- A plain bearing for a model-size propeller shaft. One sits at each end of a brass stern tube packed with grease.
- Shaft: ground stainless steel, 3.95 mm, at 7,000 rpm either way.
- Tube: reamed to 6.00 mm, 10 mm outside at the after end.
- At the inner end the tube has a recess 8 mm across and 3.2 mm deep. It must also hold a lip seal 2 mm thick. The same bearing has to fit both ends.
- At the after end a nylon washer, 4.3 × 9 mm, runs against the bearing and brings the propeller's thrust, up to 6 N.
- Fresh water and some grit reach the after end.
- Quantity: 8,000 a year.

Small ball bearings suffer from grit, and ordinary steel ones rust. A greased bronze bush stands both, and phosphor bronze runs well on ground stainless steel.

It is turned from bar. The seat and bore are cut in one chucking, so they share an axis.

The seat is 6.02 mm, a 0.02 mm press in the tube, with a 0.3 mm lead at its end. The bore is 4.00 mm. Even if the press closed it by the full 0.02 mm, the shaft would keep 0.03 mm for grease. The bush is 8 mm long, twice the shaft's diameter, which spreads the side load and slows wear. The distance between the two bushes limits how far a worn shaft can tilt.

A flange 1 mm thick stops it at the right depth and takes the thrust: 6 N over the ring from 4.3 to 7.6 mm is 6 / 31 = 0.2 MPa. At 7.6 mm across, the flange also drops into the 8 mm recess, and it leaves 2.2 mm there for the seal. One part therefore serves both ends.

CAD program (CadQuery, mm):

```python
"""Shaft bush."""

import cadquery as cq

BUSH_D = 6
BUSH_L = 8
BUSH_FLANGE_D = 7.6
BUSH_FLANGE_T = 1
BUSH_PRESS, BUSH_BORE_D = 0.02, 4

barrel = cq.Workplane("XY").circle((BUSH_D + BUSH_PRESS) / 2).extrude(BUSH_L)

bush = (
    cq.Workplane("XY")
    .circle(BUSH_FLANGE_D / 2)
    .extrude(BUSH_FLANGE_T)
    .union(barrel)
    .faces(">Z")
    .edges()
    .chamfer(0.3)
    .faces(">Z")
    .workplane()
    .hole(BUSH_BORE_D)
)

result = bush
```
